One per robot, 150 a year: the part that carries the torso up and down a column. x is from the column's middle, heights from the floor, depth forward from the rail blocks' faces.
- Four blocks, 44 × 77.5, at x = ±56, heights 1,085 and 1,225; M5 on 32 × 36.
- Ball-nut block behind: M5 at x = ±20, heights 1,083 and 1,107.
- Two steel blades end at depth 12, x = ±20, heights 1,040 to 1,210: M6 at 1,052, 1,068, 1,135 and 1,195, 5 mm dowels at 1,095 and 1,184. Cables pass each through a 9 × 22 slot at 1,165.
- Energy chains behind at x = ±102: M3 at 1,135 and 1,145. Cable clamps: M4 at x = ±75, height 1,151.
- A fixed bar, 20 wide, stands in front of the middle and reaches back to depth 9 along the whole travel.
- Rubber buffers meet the ends at 1,040 and 1,270, after 640 mm of travel down and 10 mm up.
- Two inductive limit switches are fixed behind at x = -89, heights 489 and 1,196, 0.6 mm clear of the plate, which must trip each about 5 mm before its buffer.

The torso pulls forward with up to 210 N m.

Both sides are precision faces: blocks behind, blades in front. So it is a 12 mm plate of 6061, faced on both sides, drilled in a jig and anodised.

The plate is 160 mm wide, with wings out to ±107 only where the chains are fixed and the limit switches are tripped. At x = -89 the wing runs from 1,123 to 1,192, so its edges reach the switches just under 6 mm before the buffers. Screws for the blocks and the nut enter from the front, and their heads are sunk 5.5 mm, since the blades lie flat over those at the nut. The blades are held by M6 threads through the plate and located by pressed dowels.

A channel 24 mm wide and 6 mm deep runs down the front and clears the fixed bar by 2 mm at the sides and 3 mm behind. Slots of 13 × 26 mm are larger than the blades' own, so no edge touches the cables.

210 N m over blocks 140 mm apart is 1,500 N, or 750 N a side. From blade to nearest block screws is 20 mm, which makes 15 N m. The blades end at 1,210, beside only the lowest 24 mm of the upper blocks, so only that width is counted: 15 N m on 24 × 12 mm gives 26 MPa. Across the channel, where 6 mm is left, the same moment gives at most 104 MPa, and 6061-T6 yields at 240 MPa or more.

The model, in build123d:

```python
"""Carriage. x and z are the brief's; y runs rearward, with the rail blocks' faces at y = 82 and the blades' ends at y = 70."""

import math
from functools import cache
from typing import NamedTuple
from build123d import *

SIDES = (1, -1)


def on_corners(u, v, middle=(0, 0)):
    return [(middle[0] + a * u, middle[1] + b * v) for a in SIDES for b in SIDES]


PITCH = {2: 0.4, 2.5: 0.45, 3: 0.5, 4: 0.7, 5: 0.8, 6: 1, 8: 1.25, 12: 1.75}
CLEARANCE = {2: 2.2, 2.5: 2.7, 3: 3.4, 4: 4.5, 5: 5.5, 6: 6.6, 8: 9}
COUNTERBORE = {2: 4.2, 2.5: 4.8, 3: 6, 4: 8, 5: 9.5, 6: 11, 8: 14}
DOWEL_FIT = 0.02
SHOULDER_Z = 1165
COLUMN_Y = 140
COLUMN_DEPTH = 160
FORMED_WALL = 3
SLOT_X = 20
PLATE_T, SPINE_TOP = 12, 1300
SPINE_HALF = 86
SPINE_FRONT = 112
RAIL_X = 56
BLOCK_Z = (1085, 1225)
BLOCK_H = 30
BLOCK_SCREWS = on_corners(16, 18)
CARRIAGE_OUTLINE = [(80, 1040, 5), (80, 1120, 5), (107, 1130, 5), (107, 1185, 5), (80, 1195, 5), (80, 1270, 5)]
BLADE_BOLTS = (1052, 1068, 1135, 1195)
BLADE_DOWELS = (1095, 1184)
CABLE_SLOT = (9, 22)
NUT_BLOCK_SCREWS = (1083, 1107)
CHAIN_H = 12
CHAIN_R = 38
CHAIN_X = 102
CHAIN_ENDS = (1140, 850)
CHAIN_END_L = 20
CLAMP_SCREW = 14
CLAMP_X = 75
CLAMP_Z = 920
BACKING_W = 20
BACKING_T = 10
BACKING_GAP = 3
X = Vector(1, 0, 0)
Y = Vector(0, 1, 0)
Z = Vector(0, 0, 1)
ADD = Mode.ADD
CUT = Mode.SUBTRACT


def sin(angle):
    return math.sin(math.radians(angle))


def tan(angle):
    return math.tan(math.radians(angle))


def frame(origin, z=Z, x=None):
    return Location(Plane(origin, x_dir=x, z_dir=z))


def mirrored(half):
    """A whole outline from its right half."""
    return [*half, *((-p[0], *p[1:]) for p in reversed(half) if p[0])]


def outline(corners):
    """A sketch through corners (u, v) or (u, v, radius)."""
    points, runs = [Vector(*c[:2]) for c in corners], []
    for k, (p, c) in enumerate(zip(points, corners)):
        back, on = (points[k - 1] - p).normalized(), (points[(k + 1) % len(points)] - p).normalized()
        radius, half = c[2] if len(c) > 2 else 0, back.get_angle(on) / 2
        runs.append([p + back * (radius / tan(half)), p + (back + on).normalized() * (radius / sin(half) - radius), p + on * (radius / tan(half))] if radius else [p])
    edges = []
    for run, after in zip(runs, runs[1:] + runs[:1]):
        edges += [Edge.make_three_point_arc(*run)] if len(run) == 3 else []
        edges += [Edge.make_line(run[-1], after[0])] if (after[0] - run[-1]).length > 1e-6 else []
    return Face(Wire(edges))


def rectangle(u0, u1, v0, v1, radius=0):
    return outline([(u0, v0, radius), (u1, v0, radius), (u1, v1, radius), (u0, v1, radius)])


def plane_at(axis, level):
    """Sketch planes: across x they show (y, z), across y (x, z), across z (x, y)."""
    return {"x": Plane.YZ.offset(level), "y": Plane.XZ.offset(-level), "z": Plane.XY.offset(level)}[axis]


def pad(sketch, axis, start, end, mode=ADD):
    """Extrudes a sketch, or several, along an axis."""
    faces = [plane_at(axis, start) * f for f in (sketch if isinstance(sketch, list) else [sketch])]
    extrude(faces, abs(end - start), dir={"x": X, "y": Y, "z": Z}[axis] * math.copysign(1, end - start), mode=mode)


def block(x0, x1, y0, y1, z0, z1, mode=ADD):
    pad(rectangle(x0, x1, y0, y1), "z", z0, z1, mode)


class Bore(NamedTuple):
    """A drilled hole, from the face at which the drill enters."""
    at: Vector
    along: Vector
    d: float
    depth: float
    through: bool = False
    tap: float = 0
    sink: float = 0
    head: float = 0
    head_depth: float = 0
    ream: bool = False


def spot(axis, level, p):
    return Vector({"x": (level, p[0], p[1]), "y": (p[0], level, p[1]), "z": (p[0], p[1], level)}[axis])


def into(face, level, points):
    """Places (point, way in) on a flat face: "+z" is one that looks up."""
    way = {"x": X, "y": Y, "z": Z}[face[1]] * (-1 if face[0] == "+" else 1)
    return [(spot(face[1], level, p), way) for p in points]


def plain(places, d, depth, through=True, ream=False):
    return [Bore(p, way, d, depth, through, ream=ream) for p, way in places]


def tapped(places, m, depth, through=False):
    return [Bore(p, way, round(m - PITCH[m], 1 if m > 3 else 2), depth, through, tap=m) for p, way in places]


def clear(places, m, depth, head_depth=0):
    return [Bore(p, way, CLEARANCE[m], depth, True, head=COUNTERBORE[m] if head_depth else 0, head_depth=head_depth) for p, way in places]


def drill(*lists):
    """Cuts holes. Threads stand at their major diameter; a blind one ends in its tap drill."""
    builder, cutters = BuildPart._get_context(), []
    builder.undrilled = getattr(builder, "undrilled", builder.part)
    builder.bores = getattr(builder, "bores", []) + [b for bores in lists for b in bores]
    for b in (b for bores in lists for b in bores):
        r = (b.tap or b.d) / 2
        mouth = [(b.sink / 2 + 0.5, -0.5), (r, b.sink / 2 - r)] if b.sink else [(b.head / 2, -1), (b.head / 2, b.head_depth), (r, b.head_depth)] if b.head else [(r, -0.5)]
        end = b.depth + (3 * PITCH[b.tap] if b.tap and not b.through else 0)
        foot = [(r, end), (0, end)] if b.through else [*([(r, b.depth), (b.d / 2, b.depth)] if b.tap else []), (b.d / 2, end), (0, end + b.d / 2 * tan(31))]
        cutters.append(frame(b.at, b.along) * Solid.revolve(Plane.XZ * outline([(0, mouth[0][1]), *mouth, *foot]), 360, Axis.Z))
    add(cutters, mode=CUT)


def done(builder):
    """The piece, with what the shop's programs take from it: its holes, its shape without them, its turned profile."""
    part = builder.part
    part.bores, part.undrilled, part.profile = getattr(builder, "bores", []), getattr(builder, "undrilled", part), getattr(builder, "profile", None)
    return part


def placed(place, places):
    return [(point(place, p), way(place, v)) for p, v in places]


def both_sides(points):
    return [(side * u, v) for u, v in points for side in SIDES]


def on_blades(heights, base=0):
    return both_sides([(SLOT_X, z - base) for z in heights])


CARRIAGE_REAR = SPINE_FRONT - BLOCK_H
CARRIAGE_FRONT = CARRIAGE_REAR - PLATE_T
BACKING_FRONT = COLUMN_Y - COLUMN_DEPTH / 2 + FORMED_WALL
LOOP_FRONT = CARRIAGE_REAR + CHAIN_H / 2
LOOP_REAR = LOOP_FRONT + 2 * CHAIN_R


def loop_clamps(moving):
    """Each stands on z = 0, with its eye along y and its screw on +x."""
    return [frame((side * CLAMP_X, CARRIAGE_REAR, SHOULDER_Z), Y, -Z) if moving else frame((side * SPINE_HALF, LOOP_REAR, CLAMP_Z), X * side, -Y) for side in SIDES]


def clamp_screws(moving, level):
    return [at for place in loop_clamps(moving) for at in placed(place, into("+z", level, [(CLAMP_SCREW, 0)]))]


def chain_end(side, moving):
    """Each lies on z = 0, with the chain along y."""
    return frame((side * CHAIN_X, CARRIAGE_REAR, CHAIN_ENDS[0]), Y, X) if moving else frame((side * CHAIN_X, LOOP_REAR + CHAIN_H / 2, CHAIN_ENDS[1]), -Y, X)


def chain_screws(level):
    return into("+z", level, [(0, k * CHAIN_END_L / 4) for k in SIDES])


def block_screws(level):
    return into("-y", level, [(side * RAIL_X + u, z + v) for side in SIDES for z in BLOCK_Z for u, v in BLOCK_SCREWS])


def cable_slot(at, grow=0):
    width, height = (size / 2 + grow for size in CABLE_SLOT)
    return rectangle(at[0] - width, at[0] + width, at[1] - height, at[1] + height, width - 0.01)


CARRIAGE_HEADS = 5.5


@cache
def make_carriage():
    with BuildPart() as p:
        front = lambda heights: into("-y", CARRIAGE_FRONT, on_blades(heights))
        pad(outline(mirrored(CARRIAGE_OUTLINE)), "y", CARRIAGE_FRONT, CARRIAGE_REAR)
        pad([cable_slot(at, 2) for at in on_blades([SHOULDER_Z])], "y", CARRIAGE_FRONT, CARRIAGE_REAR, CUT)
        block(-BACKING_W / 2 - 2, BACKING_W / 2 + 2, 0, BACKING_FRONT + BACKING_T + BACKING_GAP, 0, SPINE_TOP, CUT)  # it passes the cover's backing bar
        chains = [at for side in SIDES for at in placed(chain_end(side, True), chain_screws(0))]
        drill(clear(block_screws(CARRIAGE_FRONT) + front(NUT_BLOCK_SCREWS), 5, PLATE_T, CARRIAGE_HEADS), tapped(front(BLADE_BOLTS), 6, PLATE_T, through=True),
              plain(front(BLADE_DOWELS), 5 - DOWEL_FIT, PLATE_T, ream=True), tapped(chains, 3, PLATE_T, through=True), tapped(clamp_screws(True, 0), 4, 7))
    return done(p)


def point(place, p):
    return (place * Pos(Vector(p))).position


def way(place, v):
    return point(place, v) - place.position


result = make_carriage()
```
